I need the white outer skin for a cabinet's right side. Points are (back from the front plane, up from the ground), in mm. Its outer face stands 30 mm outside the frame, and it closes that gap to the worktop at 1000 up and to the rear panel, whose outer face is 904.5 back.

It is held from inside at (118, 110), (380, 973), (888, 300) and (888, 850). No fixings may show outside. Three panels lie against its inner face and show past it: a red stripe ahead of the line (132, 1000), (132, 400), (86, 338), (86, 90); a black skirt below the line (140, 90), (184, 138) and on to the back; and a vent panel from (171, 166) to (870, 966), held at 250, 525 and 800 back, 162 and 970 up. An M4 earth stud sits on the rear edge, 13 mm outside the frame and 400 up. 20 a year, indoors.

The skin carries little but itself, so 1.5 mm DC01 will do, cut by laser and folded twice. The outline follows the stripe's and skirt's lines, so those panels show past its edge and no colour has to be masked.

The window for the vent panel runs from (180, 175) to (861, 957) with 35 mm corners. The vent panel overlaps it by 9 mm all round. What remains is a border at least 37 mm wide, enough for the spacers and studs that get welded to its back. The face has no screw holes, so nothing shows outside.

The top and rear edges fold inwards by 29.8 mm. That closes the 30 mm gap, leaves 0.2 mm to the frame's side plane, and stiffens the two long edges. The rear fold has a 4 mm hole for the earth stud. The front and lower edges stay flat, because the stripe and skirt lie directly behind them.

The model, in build123d:

```python
"""Right wall."""

from build123d import *

TOP, BOTTOM, DEPTH, HALF = 1000, 90, 905, 640  # worktop, underside, back, half the width
INNER = 610  # half the frame's width
SKIN = 1.5
STRIPE_BACK = [(132, TOP), (132, 400), (86, 338), (86, BOTTOM)]
SKIRT_EDGE = [(140, BOTTOM), (184, 138)]
PANEL = (180, 861, 175, 957, 35)  # window in the side wall: x, x, z, z, corner radius
WALL_EARTH = (623, 400)
CENTRE = (0, 0)
PLANES = {"x": Plane.YZ, "y": Plane.XZ, "z": Plane.XY}
WAYS = {"x": Vector(1, 0, 0), "y": Vector(0, 1, 0), "z": Vector(0, 0, 1)}


def discs(d, centres=(CENTRE,)):
    with BuildSketch(mode=Mode.PRIVATE) as sketch:
        with Locations(*centres):
            Circle(d / 2)
    return sketch.sketch


def outline(points):
    """A polygon; a point's third number rounds that corner."""
    if sum(a[0] * b[1] - b[0] * a[1] for a, b in zip(points, [*points[1:], points[0]])) < 0:
        points = points[::-1]
    with BuildSketch(mode=Mode.PRIVATE) as sketch:
        Polygon(*[p[:2] for p in points], align=None)
        for p in points:
            if len(p) > 2 and p[2]:
                fillet(sketch.vertices().sort_by_distance((p[0], p[1], 0))[0], p[2])
    return sketch.sketch


def rect(u0, u1, v0, v1, r=0):
    return outline([(u0, v0, r), (u1, v0, r), (u1, v1, r), (u0, v1, r)])


def bent(points, t=SKIN, radius=None):
    """Section of bent sheet along points on its outer face; the metal lies left of their way."""
    radius = radius or t
    ways = [(Vector(*b) - Vector(*a)).normalized() for a, b in zip(points, points[1:])]
    outer, inner = [], []
    for k, p in enumerate(points):
        a, b = ways[max(k - 1, 0)], ways[min(k, len(ways) - 1)]
        left = Vector(-a.Y - b.Y, a.X + b.X) * (t / (1 + a.dot(b)))
        turn = a.cross(b).Z
        radii = (0, 0) if abs(turn) < 1e-6 else (radius + t, radius) if turn > 0 else (radius, radius + t)
        outer.append((*p, radii[0]))
        inner.append((p[0] + left.X, p[1] + left.Y, radii[1]))
    return outline(outer + inner[::-1])


def pad(sketch, axis, start, end, mode=Mode.ADD):
    """Extrudes a sketch along x (it is drawn in y, z), y (x, z) or z (x, y), or along a plane's normal."""
    plane, way = (PLANES[axis], WAYS[axis]) if isinstance(axis, str) else (axis, axis.z_dir)
    start, end = sorted((start, end))
    extrude([face.moved(Pos(way * start) * plane.location) for face in sketch.faces()], amount=end - start, dir=way, mode=mode)


def pocket(sketch, axis, start, end):
    pad(sketch, axis, start, end, Mode.SUBTRACT)


def holes(d, centres, axis, start, end):
    pocket(discs(d, centres), axis, start, end)


BEND = 2 * SKIN  # outside radius
SIDE = (-HALF, SKIN - HALF)

back, high, skirt = DEPTH - BEND, TOP - BEND, SKIRT_EDGE[1][1]
with BuildPart() as wall:
    pad(outline([(STRIPE_BACK[0][0], high), *STRIPE_BACK[1:], *SKIRT_EDGE, (back, skirt), (back, high)]), "y", *SIDE)
    pad(bent([(-INNER - 0.2, TOP), (-HALF, TOP), (-HALF, high - 1)]), "x", STRIPE_BACK[0][0], back)
    pad(bent([(back - 1, -HALF), (DEPTH, -HALF), (DEPTH, -INNER - 0.2)]), "z", skirt, high)
    pocket(rect(*PANEL), "y", *SIDE)
    holes(4, [(-WALL_EARTH[0], WALL_EARTH[1])], "x", DEPTH - SKIN, DEPTH)

result = wall.part
```
